Inside a robot's flipper gear, loose urethane blocks cushion blows between the gear wheel and its shaft. The pocket that holds them is open on one face, and something must keep them in.

- In a gear whose tooth roots lie on an 86.9 mm circle, the pocket is 77 mm across. Four dogs 8 mm wide reach inward from its wall, flush with the gear's face, and have M3 threads on a 73 mm circle.
- The shaft's neck, 33 mm across, passes through the middle and twists a few degrees against the gear.
- Next to the neck, the shaft's hub, 44 mm across and with four vanes, lies in the pocket, flush with the gear's face and with 0.1 mm of play at the pocket's floor. Without a cover that laps the hub, the gear could slide along the shaft and rub on the frame.
- A magnetic ring, 52 mm across, turns with the shaft 2.9 mm from the gear's face. Nothing may touch it. Its fixed reader, 27 to 40 mm from the axis, ends 3 mm from the gear's face.
- The blocks are squeezed to 5 MPa at the peak torque, and may creep toward the opening.
- Clean, greased gear case.
- Forty a year.

With 2.9 mm up to the magnetic ring, and 3 mm to the reader that the screws pass, this can only be a flat plate with flush screws. I take 2.5 mm 6061 sheet, which leaves 0.4 mm of air, or 0.3 mm when the gear has taken up its play toward the ring. An M3 countersink is 1.7 mm deep, so some straight hole remains below the head.

The outside is 84 mm, 3.5 mm beyond the pocket's edge all round, so the plate rests on the gear's solid face as well as on the dogs. The 34 mm bore clears the neck by 0.5 mm and covers the blocks fully. The plate also laps the hub by 5 mm all round, which keeps the gear in place along the shaft.

Laser cutting gives both circles without tooling. The four holes are then drilled and countersunk in a jig.

CAD program (CadQuery, mm):

```python
"""Absorber cover."""

import cadquery as cq

CLEARANCE = {3: 3.4, 4: 4.5, 5: 5.5}
SUNK_HEAD = {3: 6.8, 4: 9.0, 5: 11.3}  # countersinks for ISO 10642
COVER_D, COVER_T, COVER_BORE, COVER_PCD = 84, 2.5, 34, 73

result = (
    cq.Workplane("XY")
    .circle(COVER_D / 2)
    .circle(COVER_BORE / 2)
    .extrude(COVER_T)
    .faces(">Z")
    .workplane(origin=(0, 0, COVER_T))
    .polarArray(COVER_PCD / 2, 0, 360, 4)
    .cskHole(CLEARANCE[3], SUNK_HEAD[3], 90)
)
```
